Body and cylinder of a small pneumatic gripper. Datum: centre of the front face, depths rearward.
- Piston: rests 25.7 mm deep, travels 5.5 mm forward. Its O-ring (12.35 mm outside in its groove, before the bore squeezes it) runs on 12 mm, between 15.9 and 23.3 mm deep.
- Closure plug: 12.7 mm, 6.2 mm long, flush in front. Its O-ring, 13.2 mm in its groove before it is squeezed, seals on 12.8 mm at 1.8 mm deep.
- Jaw guide on the front face: two M2.5 x 8 screws at 9.2 mm either side, reaching 6.9 mm in; two 2 mm dowels, 3.2 mm deep, 4.5 mm above and below them on opposite sides.
- Outline shared with the neighbours: 32 x 15.5 mm.
- Customer: two M3 screws 16 mm apart with 5 mm sleeves, 1.2 mm deep, on both broad faces and the rear.
- One M3 air fitting per chamber, both on one narrow side.
- A T-slot sensor along each narrow side: mouth 5.1, inside 6.4, depth 4 mm.
- 8 bar; coating can't be masked; 10,000 a year.

Two sensor slots run the full length, so I extrude the section in 6061-T6, saw it to 35 mm and machine the rest. Hard anodising gives the piston's seal a wearing surface. It covers everything and grows 0.015 mm per face, so bores are cut 0.03 mm over.

The bore is blind. Ahead of the seal's track it opens by a cone to 12.8 mm, so the piston's ring passes the front air duct untouched during assembly. A 13.6 mm mouth leads in the closure's ring. The wall there is still 1.35 mm at the seal, about 4 MPa at 8 bar.

The slots sit 1.8 mm off the middle, to opposite sides. That leaves 1.85 mm between slot and port thread; a central slot would leave almost nothing. Behind the bore, 9.3 mm of solid metal takes the mounting holes. The cross holes lie 7.5 mm from the rear, just clear of the rear threads' drill points.

The part in CadQuery (millimetres):

```python
"""Housing.

The origin is the centre of the rear face: x runs forward to the front face at x = 35, so a depth from the front is 35 - x.
y runs across the width, z through the thickness.
"""

from math import radians, tan
import cadquery as cq

WIDTH = 32
THICK = 15.5
FACET_Z, FACET_BACK = 4.35, 0.5  # the narrow sides fall back toward the broad faces
EDGE_R, SHOULDER_EDGE = 0.3, 0.25
SHOULDER_X = 35
COAT = 0.03  # hard anodising all over: half of it grows out of each face, so the bore, the dowel holes and the sleeve seats are cut this much over
GROOVE_Z, GROOVE_FLOOR, GROOVE_LIP = 1.8, 12, 15
GROOVE_MOUTH, GROOVE_WIDE, GROOVE_R = 5.1, 6.4, 0.4
M3, M3_PITCH = 3, 0.5
MOUNT_X, MOUNT_PITCH = 7.5, 16
SLEEVE_D, SLEEVE_DEEP, SLEEVE_LEAD = 5, 1.2, 0.15
REAR_THREAD, REAR_DRILLED = 4.4, 5.15
POINT = 140  # the drills' point angle
PORT_XS, PORT_Z = (10.5, 26), -4.75
SPOT_D, SPOT_Y = 7, 15.5
PORT_THREAD, PORT_DRILLED = 4, 4.9
DUCT_D, DUCT_END = 1.2, 2.2
BORE_D = 12
BORE_FLOOR = 9.3
BORE_END = 21.5
ENTRY_D, MOUTH_D, BORE_CONE, MOUTH_CONE = 12.8, 13.6, 15, 20  # two cones lead the seals in
ENTRY_X = BORE_END + (ENTRY_D - BORE_D) / 2 / tan(radians(BORE_CONE))
MOUTH_X = SHOULDER_X - (MOUTH_D - ENTRY_D) / 2 / tan(radians(MOUTH_CONE))
M2_5 = 2.5
M2_5_PITCH = 0.45
BOLT_THREAD = 7.7
BOLT_DRILLED = 8.5
LOCATOR_Z = 4.5
LOCATOR_DEEP = 3.2
PIVOT_Y = 9.2
PIN_D = 2
PIN_LEAD = 0.3
PIN_HOLE, PIN_DRILL, REAM_ROOM = PIN_D + 0.02 + COAT, 1.9, 0.6
ORIGIN, X_DIR, Y_DIR = (0, 0, 0), (1, 0, 0), (0, 1, 0)
SIDES = (180, 0)  # near and far: the gripper repeats itself half a turn about its axis


def outline():
    """Corners of the body's section: a rectangle with faceted narrow sides."""
    half = [(WIDTH / 2 - FACET_BACK, -THICK / 2), (WIDTH / 2, -FACET_Z), (WIDTH / 2, FACET_Z), (WIDTH / 2 - FACET_BACK, THICK / 2)]
    return half + [(-y, -z) for y, z in half]


def turned(points):
    """A solid of revolution about z, from (diameter, z) corners."""
    return cq.Workplane("XZ").polyline([(d / 2, z) for d, z in points]).close().revolve(360, (0, 0), (0, 1))


def drill_tip(d):
    return d / 2 / tan(radians(POINT / 2))


def tapped_hole(thread, drilled, d=M3, pitch=M3_PITCH):
    """The room of a blind tapped hole that runs down from z = 0, with a countersunk mouth."""
    core = d - pitch
    return turned([(0, 0), (d + 0.2, 0), (d, -0.1), (d, -thread), (core, -thread), (core, -drilled), (0, -drilled - drill_tip(core))])


def pin_hole(deep):
    """The room of a reamed hole for a pin, down from z = 0; it is drilled a little deeper."""
    floor = [(PIN_DRILL, -deep), (PIN_DRILL, -deep - REAM_ROOM), (0, -deep - REAM_ROOM - drill_tip(PIN_DRILL))]
    return turned([(0, 0), (PIN_HOLE + 2 * PIN_LEAD, 0), (PIN_HOLE, -PIN_LEAD), (PIN_HOLE, -deep), *floor])


def sleeve_seat(d, sink):
    """The room for a centring sleeve ZBH-5, down from z = 0, with the countersink of the screw's hole in its floor."""
    return turned([(0, 0), (d + 2 * SLEEVE_LEAD, 0), (d, -SLEEVE_LEAD), (d, -SLEEVE_DEEP), (sink, -SLEEVE_DEEP), (0, -SLEEVE_DEEP - sink / 2)])


seat = sleeve_seat(SLEEVE_D + COAT, M3 + 0.2)
housing = (
    cq.Workplane("YZ")
    .polyline(outline())
    .close()
    .extrude(SHOULDER_X)
    .edges("|X")
    .edges(">Z or <Z")
    .fillet(EDGE_R)
    .faces(">X")
    .edges()
    .chamfer(SHOULDER_EDGE)
)

# sensor grooves
groove = (
    cq.Workplane("YZ")
    .center((GROOVE_FLOOR + GROOVE_LIP) / 2, -GROOVE_Z)
    .rect(GROOVE_LIP - GROOVE_FLOOR, GROOVE_WIDE)
    .extrude(SHOULDER_X)
    .edges("|X")
    .fillet(GROOVE_R)
)
groove_mouth = (
    cq.Workplane("YZ")
    .center(GROOVE_LIP, -GROOVE_Z)
    .rect(2 * (WIDTH / 2 - GROOVE_LIP) + 1, GROOVE_MOUTH)
    .extrude(SHOULDER_X)
)
groove = groove.union(groove_mouth)
for side in SIDES:
    housing = housing.cut(groove.rotate(ORIGIN, X_DIR, side))

# blind bore, and the entry in which the closure sits
steps = [(BORE_D, BORE_FLOOR), (BORE_D, BORE_END), (ENTRY_D, ENTRY_X), (ENTRY_D, MOUTH_X), (MOUTH_D, SHOULDER_X)]
bore = turned([(0, BORE_FLOOR), *[(d + COAT, x) for d, x in steps], (0, SHOULDER_X)])
housing = housing.cut(bore.rotate(ORIGIN, Y_DIR, 90))

# for the guide's screws and dowels
bolt = tapped_hole(BOLT_THREAD, BOLT_DRILLED, d=M2_5, pitch=M2_5_PITCH).rotate(ORIGIN, Y_DIR, 90).translate((SHOULDER_X, PIVOT_Y, 0))
locator = pin_hole(LOCATOR_DEEP).rotate(ORIGIN, Y_DIR, 90).translate((SHOULDER_X, PIVOT_Y, LOCATOR_Z))
for side in SIDES:
    housing = housing.cut(bolt.rotate(ORIGIN, X_DIR, side)).cut(locator.rotate(ORIGIN, X_DIR, side))

# mounting holes
rear_hole = tapped_hole(REAR_THREAD, REAR_DRILLED).rotate(ORIGIN, Y_DIR, -90)
rear_seat = seat.rotate(ORIGIN, Y_DIR, -90)
for y in (-MOUNT_PITCH / 2, MOUNT_PITCH / 2):
    housing = housing.cut(cq.Workplane("XY").center(MOUNT_X, y).circle(M3 / 2).extrude(THICK, both=True))
    for side in SIDES:
        housing = housing.cut(seat.translate((MOUNT_X, y, THICK / 2)).rotate(ORIGIN, X_DIR, side))
    housing = housing.cut(rear_hole.translate((0, y, 0))).cut(rear_seat.translate((0, y, 0)))

# air ports, each with a duct to its chamber
port = tapped_hole(PORT_THREAD, PORT_DRILLED).rotate(ORIGIN, X_DIR, 90)
for x in PORT_XS:
    spot = cq.Workplane("XZ", origin=(x, -SPOT_Y, PORT_Z))
    housing = (
        housing.cut(spot.circle(SPOT_D / 2).extrude(1))
        .cut(port.translate((x, -SPOT_Y, PORT_Z)))
        .cut(spot.circle(DUCT_D / 2).extrude(-(SPOT_Y - DUCT_END)))
    )

result = housing
```
